- A 277 V, 301 A copper stem has to pass through the front of an oil-filled tank. This part insulates and seals it.
- All positions are along the axis from the outer seat face, + outward.
- Stem: 22 mm in diameter from −86 to +57, with an 18 mm waist at 35 to 43, a knurl from 0 to 28, and M16 beyond each end. Nuts are tightened on both threads. The part is bonded to the stem.
- Tank: 10 mm of steel behind the seat face, hole 47.5 mm.
- Fixing: three studs on an 86 mm circle, weld collars 15 mm across. They pull on a ring 6 mm thick with a 49 mm bore and three notches 10.5 mm wide, midway between the studs.
- Seal: flat rubber, 5 mm free and 4 mm when tight.
- Surface path in air from stem to ring: at least 30 mm. Impulse 30 kV.
- Hot oil inside, damp air outside. 1,200 a year.

At this voltage the thickness of the wall is set by strength and sealing more than by insulation. Epoxy cast under pressure round the stem gives both, with no second seal along the copper. The waist keys the stem lengthwise, and the knurl takes the nuts' torque into the resin.

The outer nose tapers from 48 to 40 mm and ends at +55, just short of the stem's shoulder. Measured over the resin to the clamp ring, the surface path is about 39 mm.

Through the tank the body is about 46 mm, at least 0.6 mm clear all round. It then narrows to 36 mm toward the oil end at −84, which also lets it leave the mould.

A 70 mm flange fits within the weld collars. Its 4 mm recess holds the rubber, and its rim comes up solid on the seat. Three nibs fit the ring's notches and take the torque of the M16 nuts.

The model, in OpenSCAD:

```openscad
// LV bushing.

$fn = 144;

PLATE_T = 5;
LV_HOLE = 47.5;
LV_FLANGE = 70;
LV_RECESS = 63;
LV_NOSE = 48;
SPADE_AT = 68;
SEAT_T = 5;
SEAL_T = 4;
FLANGE_T = 14;
NIB = [10, 10, 5];
NIB_R = 1.5;
NIB_DRAFT = 2;
SEAT_X = -PLATE_T - SEAT_T;
BAR_T = 4;
LINK_X = 70;
NEUTRAL_X = 106;
FLEX_JOG = (NEUTRAL_X - LINK_X) / 2;
FLEX_X = LINK_X + BAR_T + FLEX_JOG;  // from the tank's inner face to the copper connector that the inner nuts clamp on the stem
LV_STEM_ENDS = [[SEAT_X - FLEX_X + 16, SEAT_X - FLEX_X - 20], [57, SPADE_AT + 22]];  // shoulder and tip of each thread
eps = 0.01;

function unit(v) = v / norm(v);
function xy(c) = [c[0], c[1]];

// The arc of radius r that rounds corner p between its neighbours a and b.
function corner_arc(a, p, b, r, steps = 16) =
    let (
        u = unit(a - p),
        v = unit(b - p),
        half = acos(u * v) / 2,
        centre = p + unit(u + v) * r / sin(half),
        from = p + u * r / tan(half) - centre,
        to = p + v * r / tan(half) - centre,
        start = atan2(from[1], from[0]),
        turn = sign(cross(from, to)) * (180 - 2 * half)
    )
    [for (i = [0:steps]) centre + r * [cos(start + turn * i / steps), sin(start + turn * i / steps)]];

// A polygon of [u, v] or [u, v, corner radius].
module outline(corners) {
    n = len(corners);
    polygon([
        for (i = [0:n - 1])
            each len(corners[i]) > 2
                ? corner_arc(xy(corners[(i + n - 1) % n]), xy(corners[i]), xy(corners[(i + 1) % n]), corners[i][2])
                : [corners[i]]
    ]);
}

STUD_ANGLES = [90, 210, 330];
LV_STEM = [[11, LV_STEM_ENDS[0][0] + 2], [11, 33], [9, 35], [9, 43], [11, 45], [11, 55]];
NIB_ANGLE = STUD_ANGLES[0] + 60;
upper = [each LV_STEM, [LV_NOSE / 2 - 4, LV_STEM[len(LV_STEM) - 1][1], 4]];
lower = [[LV_HOLE / 2 - 1, -12], [18, LV_STEM[0][1], 4]];
nose = LV_NOSE;
flange = LV_FLANGE;
recess = LV_RECESS;
hole = LV_HOLE;

top = SEAL_T + FLANGE_T;

// A drafted nib with rounded corners, its foot sunk by eps.
module nib() {
    hull()
        for (x = [-1, 1], y = [-1, 1])
            translate([x * (NIB[0] / 2 - NIB_R), y * (NIB[1] / 2 - NIB_R), -eps])
                cylinder(h = NIB[2] + eps,
                         r1 = NIB_R + eps * tan(NIB_DRAFT),
                         r2 = NIB_R - NIB[2] * tan(NIB_DRAFT));
}

union() {
    rotate_extrude()
        outline([
            each upper,
            [nose / 2, top],
            [flange / 2 - 0.5, top, 1],
            [flange / 2, 0],
            [recess / 2 + 0.2, 0],
            [recess / 2, SEAL_T],
            [hole / 2 - 0.5, SEAL_T],
            each lower
        ]);
    for (i = [0:2])
        rotate([0, 0, NIB_ANGLE + i * 120])
            translate([nose / 2, 0, top])
                nib();
}
```
